- Dust bin of a floor robot: 0.25 litres, lifted out from above, rinsed, and showing how full it is.
- Datum: middle of its bay's front wall, at deck level. X left, Y aft, Z up.
- Guide ribs leave X ±86.25, Y 0.55 to 87.15 at their tops, and 0.4 less on each side at the deck. Those at the sides are 2 wide, at Y 10.5, 60.5 and 79.5; between them the bay is free to X ±89, which leaves room for barbs and loops. The deck carries a shelf at Z 17.2 back to Y 43, which slopes down to the deck at Y 48.
- Dirty air comes up at X -42 to 28, Y 17 to 31.6. A foam gasket seals there, its underside at Z 18.1, squeezed to 1.3. A 0.5 mm rubber flap shuts the inlet from inside.
- Filter in the rear wall: 74 x 29 x 9 at X 6 to 80, Z 4.5 to 33.5, with a flange 1 mm wider all round. It snaps in. Behind the bin a foam gasket seals round it, at X 3.5 to 82.5, Z 2 to 36; its free face stands at Y 86, and the bin squeezes it.
- Separate lid, underside at Z 39.3 over foam squeezed to 1.3. Its side loops have windows at Y 37.1 to 49.9, Z 24.9 to 29.4.
- A sensor beyond the right wall looks for an 8 x 1.5 magnet at Y 65.5, Z 7.5.
- Suction 5 kPa; 100,000 yearly.

The shelf takes the room under the front half, so the bin is stepped: shallow over the shelf, deep behind it. Inside, that is about 20 cm² x 16.8 cm = 0.34 litres, and roughly 0.3 after filter and lid.

Clear polycarbonate shows the dust and survives being knocked against a waste bin. Walls are 2.2 mm, and 2.7 on the step's slope. Suction hardly loads them: the rear wall bears most, 36 mm high and free at its rim, and sees at most 3 x 0.005 x (36 / 2.2)² = 4 MPa, where polycarbonate yields at about 60.

A collar round the inlet stands 2.3 mm above the floor and carries the flap, so settled dust doesn't slide back. The rear wall has a window with a rebate for the filter's flange. Small barbs on both flanks catch the lid's loops, and a thickened patch on the right holds the magnet. These four features lie across the mould's pull, so slides form them. The lower rear edge is well rounded, to lead the bin past the seal behind it.

CAD program (CadQuery, mm):

```python
"""Dust bin, drawn in the robot's coordinates: the brief's datum lies at X 0, Y 7.5, Z 33."""

import cadquery as cq

SIDES = (1, -1)  # left, right
THIN = 1.6
DRAFT = 1
DEEP_DRAFT = 0.6
THIN_ROUND = THIN / 2
DECK = 33
PORT = (-42, 28, 24.5, 39.1)
SHELF = 50.2
SHELF_EDGE = 50
BIN, BIN_TOP, BIN_WALL = (-86, 86, 8.3, 94.4), 71, 2.2
BIN_BARB = (45, 57, BIN_TOP - 13)  # from y to y, and the level of its catch
BIN_SEAL = (2, 1.3)
BIN_MAGNET = (73, 40.5)
BIN_MAGNET_SEAT = -84.1
PORT_FLANGE = SHELF + 0.9
BIN_LOW = PORT_FLANGE + BIN_SEAL[1]
FLAP_SEAT = BIN_LOW + 4.5
FILTER = (6, 80, 37.5, 66.5)
MAGNET = (8, 1.5)


def rect(u0, u1, v0, v1, radius=0, grow=0.0):
    """A sketch of a rectangle with rounded corners, grown all round."""
    sketch = (
        cq.Sketch()
        .push([((u0 + u1) / 2, (v0 + v1) / 2)])
        .rect(u1 - u0 + 2 * grow, v1 - v0 + 2 * grow)
        .reset()
    )
    return sketch.vertices().fillet(radius + grow).reset() if radius else sketch


def bin_body(inset):
    floor, shelf, radius = DECK + inset, BIN_LOW + inset, 1.5 * BIN_WALL - inset
    shelf_end, floor_start = SHELF_EDGE + 1.6 + inset, SHELF_EDGE + 7 + inset
    top = BIN_TOP + inset
    envelope = (
        cq.Workplane("YX", origin=(0, 0, top))
        .placeSketch(rect(*BIN[2:], *BIN[:2], 5, -inset))
        .extrude(top - (DECK - 1), taper=DEEP_DRAFT)
    )
    return (
        cq.Workplane("YZ")
        .polyline([(0, shelf), (shelf_end, shelf), (floor_start, floor), (100, floor), (100, 80), (0, 80)])
        .close()
        .extrude(100, both=True)
        .edges(cq.selectors.NearestToPointSelector((0, shelf_end, shelf)))
        .fillet(3)
        .edges(cq.selectors.NearestToPointSelector((0, floor_start, floor)))
        .fillet(radius + 0.7)
        .intersect(envelope)
        .edges(cq.selectors.NearestToPointSelector((0, BIN[3] - inset, floor)))
        .fillet(radius)  # it runs on all round the underside, and leads the bin past the filter's gasket
    )


def filter_seat(end):
    """The window of the filter, and the rebate for its flange."""
    window = (
        cq.Workplane("XZ", origin=(0, BIN[3] - 3, 0))
        .placeSketch(rect(*FILTER, 2, 0.08))
        .extrude(-(end - BIN[3] + 3))
    )
    rebate = (
        cq.Workplane("XZ", origin=(0, BIN[3] - 1.3, 0))
        .placeSketch(rect(*FILTER, 2, 1.3))
        .extrude(-(end - BIN[3] + 1.3))
    )
    return window.union(rebate)


def bin_magnet_seat(end):
    return (
        cq.Workplane("YZ", origin=(BIN_MAGNET_SEAT, *BIN_MAGNET))
        .circle((MAGNET[0] + 0.1) / 2)
        .extrude(end - BIN_MAGNET_SEAT)
    )


def flap_plan():
    return rect(PORT[0], PORT[1], PORT[2] - 1.6, PORT[3], 4, 2.6)


y0, y1, catch = BIN_BARB
dust_bin = bin_body(0).cut(bin_body(BIN_WALL))

# collar that keeps dust from falling back
collar = (
    cq.Workplane("XY", origin=(0, 0, BIN_LOW + 1))
    .placeSketch(flap_plan())
    .extrude(FLAP_SEAT - BIN_LOW - 1, taper=DRAFT)
)
shelf_top = BIN_LOW + BIN_WALL
dust_bin = (
    dust_bin.union(collar)
    .edges(
        cq.selectors.BoxSelector(
            (PORT[0] - 4, PORT[2] - 5.5, shelf_top - 0.1),
            (PORT[1] + 4, PORT[3] + 4, shelf_top + 0.1),
        )
    )
    .fillet(THIN_ROUND)
)
port = (
    cq.Workplane("XY", origin=(0, 0, BIN_LOW - 1))
    .placeSketch(rect(*PORT, 4, 1))
    .extrude(FLAP_SEAT + 0.5 - (BIN_LOW - 1), taper=-DRAFT)
)
dust_bin = dust_bin.cut(port)

magnet_pad = (
    cq.Workplane("XY", origin=(0, 0, DECK + 1.7))
    .placeSketch(rect(BIN[0] + 1, BIN_MAGNET_SEAT + 1.3, BIN_MAGNET[0] - 5.5, BIN_MAGNET[0] + 5.5))
    .extrude(BIN_MAGNET[1] + 5.5 - (DECK + 1.7), taper=DEEP_DRAFT)
)
dust_bin = (
    dust_bin.union(magnet_pad)
    .cut(filter_seat(BIN[3] + 1))
    .cut(bin_magnet_seat(BIN[0] - 1))  # the magnet tells the robot that the bin is in
)

for side in SIDES:  # barbs for the lid's loops
    barb = (
        cq.Workplane("XZ", origin=(0, y0, 0))
        .polyline(
            [
                (side * (BIN[1] - 0.6), catch),
                (side * (BIN[1] + 1), catch),
                (side * (BIN[1] + 1), catch + 0.5),
                (side * (BIN[1] - 0.6), catch + 4),
            ]
        )
        .close()
        .extrude(-(y1 - y0))
    )
    dust_bin = dust_bin.union(barb)

result = dust_bin
```
